On top of a drone's nose, this part carries a satellite receiver 18 x 18 x 6 mm with a clear view of the sky, stops the battery in a crash and offers a three-finger mount (3 mm fingers, 3.2 mm gaps, M5 screw and nut) for a 30 g action camera. Measured from the centre of the plate below, M2 screws stand at (±15.7, 31.4) and (±15.7, 63) mm, each in a metal bush 3.8 mm across and 2.3 mm long under its flange. The 67 g pack is 19 mm wide, its top 31.5 mm above the plate and its front end at y = 24; it may push forward with 7 N, against a rubber bumper 18 x 28 x 1.5 mm taped to this part. The nose camera, 21 mm wide, rises up to 7 mm above the plate ahead of y = 38. The receiver's leads go on through a slot 7 x 3.2 mm in the plate, at (4, 32), which is left of the middle as seen from above with the nose ahead. Yearly need: 500.

Two side frames, 1.2 mm thick and opened into struts, stand on four eyes 2.3 mm thick and link everything else. At their rear a wall 24 mm wide and 32.5 mm high stands across the pack's whole end, so the pack can't ride over it. The wall is 3.5 mm ahead of the pack; with the bumper on, the pack can slide 2 mm before it is stopped.

The receiver sits in a tray 23 mm up. Its face is then at 29 mm, only 2.5 mm below the pack's top, and a slot in the floor lets its leads down. Farther forward a shelf bridges the nose camera, its underside 12 mm above the plate, and carries the three fingers, with a hexagon pocket for the M5 nut.

Tray, shelf and fingers all overhang. Nylon powder printing needs no supports under them, and PA12 is tough enough for a part that takes knocks.

CAD program (CadQuery, mm):

```python
"""Satellite mount, drawn upside down: z = 0 is the face of the plate it stands on, and the part rises toward -z. Two side frames on the four front screws. Their rear wall stops the pack over its whole end, their tray lifts the antenna to the pack's top, and their shelf bridges the nose camera."""

import math
import cadquery as cq

BUSH_D = 3.8
BUSH_H = 2.8
BUSH_FLANGE_H = 0.5
BUSH_PLAY = 0.2
EYE_D, EYE_T = 6.8, BUSH_H - BUSH_FLANGE_H
STRAP_T = 1
BATTERY_H = 30
PAD_T = 1.5
STOP_Y = 27.5
Z_BACK = STRAP_T + BATTERY_H + PAD_T
NOSE_AT = (15.7, 63)
FRONT_AT = (15.7, 31.4)
GLUE_PLAY = 0.3
WALL = 1.2
GPS = 18
GPS_H = 6
GPS_FLOOR = 1
GPS_SEAT = 23
GPS_WALL_H = 2.5
MOUNT_X, MOUNT_STOP_H, MOUNT_STRUT = 12, Z_BACK, 3.5
GPS_Y = STOP_Y + WALL + (GPS + GLUE_PLAY) / 2
GPS_LEAD_AT, GPS_LEAD_W, GPS_LEAD_L = (4, 32), 3.2, 7
FINGER_T, FINGER_GAP, FINGER_R, FINGER_HOLE, FINGER_NUT_AF, FINGER_NUT_H = 3, 3.2, 7.5, 5.2, 8.2, 2.5  # the three-finger action camera mount with its M5 thumb screw
FINGER_Y, FINGER_AT, SHELF_L, SHELF_T = 58.5, 22, 10, 2


def pair(x, y):
    return [(x, y), (-x, y)]


MOUNT_EYES = [*pair(*NOSE_AT), *pair(*FRONT_AT)]


def rounded(corners):
    """A polygon of corners (x, y, radius)."""
    area = sum(a[0] * b[1] - a[1] * b[0] for a, b in zip(corners, corners[1:] + corners[:1]))
    points = [c[:2] for c in (corners if area > 0 else corners[::-1])]
    sketch = cq.Sketch().polygon(points + points[:1])
    for x, y, radius in corners:
        if radius:
            sketch = sketch.reset().vertices(cq.selectors.NearestToPointSelector((x, y, 0))).fillet(radius)
    return sketch.reset()


rim, floor, tray_end = GPS_SEAT + GPS_WALL_H, GPS_SEAT - GPS_FLOOR, GPS_Y + (GPS + GLUE_PLAY) / 2 + WALL
shelf, shelf_end, nose = FINGER_AT - FINGER_R - 0.5, FINGER_Y + SHELF_L / 2, NOSE_AT[1] + EYE_D / 2
side = rounded([(STOP_Y, 0, 0), (nose, 0, 0), (nose, -EYE_T, 1), (shelf_end, -shelf, 0), (tray_end + 1, -shelf, 1.5), (tray_end, -rim, 0), (GPS_Y - 3, -rim, 2),
                (STOP_Y + WALL, -MOUNT_STOP_H, 0), (STOP_Y, -MOUNT_STOP_H, 0)])
near, far, low, high = STOP_Y + MOUNT_STRUT, tray_end - MOUNT_STRUT, -EYE_T - 1, -floor + 1
openings = [rounded([(near, low, 1), (far, low, 1), (near, high + MOUNT_STRUT, 1)]), rounded([(far + 1, low - MOUNT_STRUT, 1), (far + 1, high, 1), (near + 1.5, high, 1)]),
            rounded([(tray_end + 1.5, low, 1), (nose - MOUNT_STRUT, low, 1), (shelf_end - MOUNT_STRUT + 0.5, SHELF_T + 1 - shelf, 1), (tray_end + 1.5, SHELF_T + 1 - shelf, 1)])]
fork = 1.5 * FINGER_T + FINGER_GAP

frame = cq.Workplane("YZ", origin=(MOUNT_X, 0, 0)).placeSketch(side).extrude(-WALL)
for opening in openings:
    frame = frame.cut(cq.Workplane("YZ", origin=(MOUNT_X, 0, 0)).placeSketch(opening).extrude(-WALL))
frames = frame.mirror("YZ", union=True)

eyes = (
    cq.Workplane("XY")
    .pushPoints(MOUNT_EYES)
    .circle(EYE_D / 2)
    .extrude(-EYE_T)
)
lugs = (
    cq.Workplane("XY")
    .pushPoints([(math.copysign(abs(x) + MOUNT_X, x) / 2, y) for x, y in MOUNT_EYES])
    .rect(abs(NOSE_AT[0]) - MOUNT_X, EYE_D)
    .extrude(-EYE_T)
)
holes = cq.Workplane("XY").pushPoints(MOUNT_EYES).circle((BUSH_D + BUSH_PLAY) / 2).extrude(-EYE_T)
eyes = eyes.union(lugs).cut(holes)

stop = cq.Workplane("XY", origin=(0, STOP_Y + WALL / 2, 0)).rect(2 * MOUNT_X, WALL).extrude(-MOUNT_STOP_H)
tray = cq.Workplane("XY", origin=(0, GPS_Y, -floor)).rect(2 * MOUNT_X, 2 * (tray_end - GPS_Y)).extrude(floor - rim)
pocket = cq.Workplane("XY", origin=(0, GPS_Y, -GPS_SEAT)).rect(GPS + GLUE_PLAY, GPS + GLUE_PLAY).extrude(-GPS_H)
lead = cq.Workplane("XY", origin=(*GPS_LEAD_AT, -floor)).slot2D(GPS_LEAD_L, GPS_LEAD_W).extrude(-GPS_FLOOR)
mount = frames.union(eyes).union(stop).union(tray).cut(pocket).cut(lead)

bridge = cq.Workplane("XY", origin=(0, FINGER_Y, -shelf)).rect(2 * MOUNT_X, SHELF_L).extrude(SHELF_T)
mount = mount.union(bridge)

finger = (
    cq.Workplane("YZ", origin=(0, FINGER_Y, -FINGER_AT))
    .circle(FINGER_R)
    .extrude(FINGER_T / 2, both=True)
    .union(
        cq.Workplane("YZ", origin=(0, FINGER_Y, -(FINGER_AT + shelf) / 2))
        .rect(SHELF_L, FINGER_AT - shelf)
        .extrude(FINGER_T / 2, both=True)
    )
)
for k in (-1, 0, 1):
    mount = mount.union(finger.translate((k * (FINGER_T + FINGER_GAP), 0, 0)))

nut_holder = (
    cq.Workplane("YZ", origin=(-fork, FINGER_Y, -FINGER_AT))
    .circle(FINGER_R - 1.5)
    .polygon(6, FINGER_NUT_AF / math.cos(math.pi / 6))
    .extrude(-FINGER_NUT_H)
)
screw = cq.Workplane("YZ", origin=(0, FINGER_Y, -FINGER_AT)).circle(FINGER_HOLE / 2).extrude(fork, both=True)

result = mount.union(nut_holder).cut(screw)
```
